- Closes the back of an upright outlet strip and hangs it in a server rack.
- Sizes in mm from the outer back face (forward), the centreline and the lower end (up).
- Front cover: 902 long, 53.2 wide; its side walls reach back to 16 forward. Tapped M3 holes in both walls, 22 forward, at 7, 402 and 895 up.
- Each end of the cover has a tongue 19.4 wide and 1.2 thick that reaches the outer back face.
- Screws of a removable front module sit in the cover's sides, 35.8 forward, and must stay free.
- Two hanging buttons, neck 7, on the centreline at 139.85 and 762.15 up, each on an M4 thread.
- An M4 earth stud is welded to the inside of the back, 14 left of the centreline as seen from the front, at 845 up. The earth wire from the cover ends on it.
- The unit weighs 2.9 kg; a plug may pull it forward with 60 N.
- Overall width at most 65. Indoors, 5 to 45 °C.
- 10,000 a year.

One U-section of 1.2 mm DC01 steel does the job. It is turret punched and bent on a brake. The earth stud is welded on before the powder coat, and the screw seats, the M4 threads and the stud are masked.

It is 56 mm wide outside and 53.6 mm inside, which leaves 0.2 mm on each side of the cover; the two coats take 0.12 mm of that. The walls run 29 mm forward. They overlap the cover by 13 mm and end clear of the front module's screws.

Six countersunk seats, 5.6 mm across, take undercut M3 heads, 5 mm across, with serrated washers, so nothing stands out at the sides and the bare seats bond the two halves. Notches 20 mm wide and 1.5 mm deep at both ends of the back receive the cover's tongues.

A plain M4 hole would have only 1.2 mm of thread for a hanging button. A collar drawn inward doubles that to 2.4 mm.

CAD program (FreeCAD, mm):

```python
"""Channel. y runs backward from the unit's front face, so the outer back face lies at y = 44; z runs up from the lower end."""

import FreeCAD as App
import Part
from FreeCAD import Vector

LENGTH, WIDTH, DEPTH = 902, 56, 44
T, R = 1.2, 1.2  # sheet and inside bend radius
BEND = R + T
SEAM = 15  # front edge of the rear channel
TONGUE_SEAT = (20, 1.5)
CASE_SCREW_Y, CASE_SCREW_Z = 22, (7, 402, 895)
SINK_D, SCREW_HOLE, COLLAR_H = 5.6, 3.9, 1.2  # each seat takes a serrated washer under the screw's head
PEG_PITCH = 14 * 44.45  # a rack's keyholes repeat every 7 U
PEG_Z = ((LENGTH - PEG_PITCH) / 2, (LENGTH + PEG_PITCH) / 2)


def bent_block(width, depth, r):
    """A block from the seam back, with its two rear edges rounded."""
    block = Part.makeBox(width, depth, LENGTH, Vector(-width / 2, SEAM, 0))
    rear_edges = [
        e
        for e in block.Edges
        if all(v.Y > SEAM + depth - 0.01 for v in e.Vertexes)
        and abs(e.Vertexes[0].Z - e.Vertexes[1].Z) > 0.01
    ]
    return block.makeFillet(r, rear_edges)


channel = bent_block(WIDTH, DEPTH - SEAM, BEND).cut(
    bent_block(WIDTH - 2 * T, DEPTH - SEAM - T, R)
)

for z in (0, LENGTH):
    tongue_seat = Part.makeBox(
        TONGUE_SEAT[0],
        2 * BEND,
        2 * TONGUE_SEAT[1],
        Vector(-TONGUE_SEAT[0] / 2, DEPTH - BEND, z - TONGUE_SEAT[1]),
    )
    channel = channel.cut(tongue_seat)

# Countersunk case screws in both side walls
for side in (1, -1):
    inward = Vector(-side, 0, 0)
    for z in CASE_SCREW_Z:
        seat = Vector(side * WIDTH / 2, CASE_SCREW_Y, z)
        hole = Part.makeCylinder(SCREW_HOLE / 2, T + COLLAR_H, seat, inward)
        # a 90 degree sink is as deep as its radius
        sink = Part.makeCone(SINK_D / 2, 0, SINK_D / 2, seat, inward)
        channel = channel.cut(hole.fuse(sink))

# M4 collars, drawn inward from the rear face
inward = Vector(0, -1, 0)
pegs = [Vector(0, DEPTH, z) for z in PEG_Z]
for peg in pegs:
    collar = Part.makeCylinder((4 + T) / 2, T + COLLAR_H, peg, inward)
    bore = Part.makeCylinder(4 / 2, T + COLLAR_H, peg, inward)
    channel = channel.fuse(collar).removeSplitter().cut(bore)

result = channel.removeSplitter()
Part.show(result)
```
